Each drive wheel of a small towing vehicle is turned by a roller chain. Design the driven sprocket, which is screwed to the wheel's hub.

1. Chain: ISO 606 06B-1, pitch 9.525 mm, roller 6.35 mm, 5.72 mm between inner plates.
2. The driving sprocket has 14 teeth. The wheel must turn at half its speed.
3. From the wheel's axis, the hub offers a centring spigot of 51.95 mm diameter and 4.76 mm length, and four M5 threads on a 63 mm circle.
4. Wheel and sprocket come off together through a guard slot 94 mm wide.
5. Peak torque is 13 N m, in both directions.
6. The guard's slots let floor dust reach the chain, which is greased by hand.
7. Two per vehicle, 60 a year.

Half speed from 14 teeth means 28 teeth, on a pitch circle of 85.1 mm. The outside diameter is 89.9 mm, so the sprocket passes the 94 mm guard slot with 2 mm to spare on each side.

Plate of 4.76 mm fits between the chain's inner plates with 0.5 mm a side, and it is as thick as the spigot is long. The peak chain pull is 13 N m ÷ 42.5 mm = 306 N. C45 is chosen for wear at the teeth, which run in dust, rather than for strength.

The blank is laser-cut oversize. Teeth and the 52 mm bore are then milled in one set-up, so the teeth run true to the spigot and the chain doesn't tighten and slacken with every turn. Roller seats have 3.2 mm radius, and straight flanks open by 22° a side to let the rollers out.

Both sides of the teeth are bevelled, from nothing at the pitch circle to 1 mm at the tip, which leaves the tips 2.8 mm thick. On square tips, 4.76 mm thick, a chain that runs on more than 0.5 mm out of line would catch its inner plates; the bevels lead it on from up to 1.5 mm out. They are turned on the blank before the teeth are milled.

The spigot centres the piece. Four 5.5 mm holes take the screws, which carry about 103 N each at peak torque.

The model, in build123d:

```python
"""Wheel sprocket."""

import math
from build123d import *

UP = Rot(0, 0, 0)
FRAME = 4.76
CLEAR = {3: 3.4, 4: 4.5, 5: 5.5, 6: 6.6, 8: 9}  # ISO 273 medium
LENGTH = 1300
CHAIN_PITCH = 9.525
ROLLER_D = 6.35
WHEEL_TEETH = 28
SPIGOT_D = 52
SPROCKET_CIRCLE = 63
TIP, BEVEL = 2.4, 1  # height of a tooth over the pitch circle, and what each side loses at its tip


def circle_of(d, count, first=0):
    return [(d / 2 * math.cos(a), d / 2 * math.sin(a)) for a in (math.radians(first + 360 * k / count) for k in range(count))]


def pitch_radius(teeth):
    return CHAIN_PITCH / 2 / math.sin(math.pi / teeth)


SPROCKET_SCREWS = circle_of(SPROCKET_CIRCLE, 4, 45)


def holes(d, spots, way=UP, depth=LENGTH):
    with Locations(*[Pos(*p) * way for p in spots]):
        Hole(d / 2, depth)


def sprocket_outline(teeth):
    """Roller seats on the pitch circle, with straight flanks that open by 22 degrees a side."""
    r, seat, opening = pitch_radius(teeth), ROLLER_D / 2 + 0.02, math.radians(22)
    foot = (r - seat * math.sin(opening), seat * math.cos(opening))
    lip = (foot[0] + 5 * math.cos(opening), foot[1] + 5 * math.sin(opening))
    with BuildSketch() as gap:
        with BuildLine():
            ThreePointArc(foot, (r - seat, 0), (foot[0], -foot[1]))
            Polyline(foot, lip, (lip[0], -lip[1]), (foot[0], -foot[1]))
        make_face()
    with BuildSketch() as sketch:
        Circle(r + TIP)
        with PolarLocations(0, teeth):
            add(gap.sketch, mode=Mode.SUBTRACT)
    return sketch.sketch


with BuildPart() as part:
    extrude(sprocket_outline(WHEEL_TEETH), FRAME)
    r = pitch_radius(WHEEL_TEETH)
    with BuildSketch(Plane.XZ):  # bevels both sides of the teeth, from the pitch circle outward
        Polygon((0, -BEVEL), (r - TIP, -BEVEL), (r + 2 * TIP, 2 * BEVEL), (r + 2 * TIP, FRAME - 2 * BEVEL), (r - TIP, FRAME + BEVEL), (0, FRAME + BEVEL), align=None)
    revolve(mode=Mode.INTERSECT)
    Hole(SPIGOT_D / 2)
    holes(CLEAR[5], SPROCKET_SCREWS)

result = part.part
```
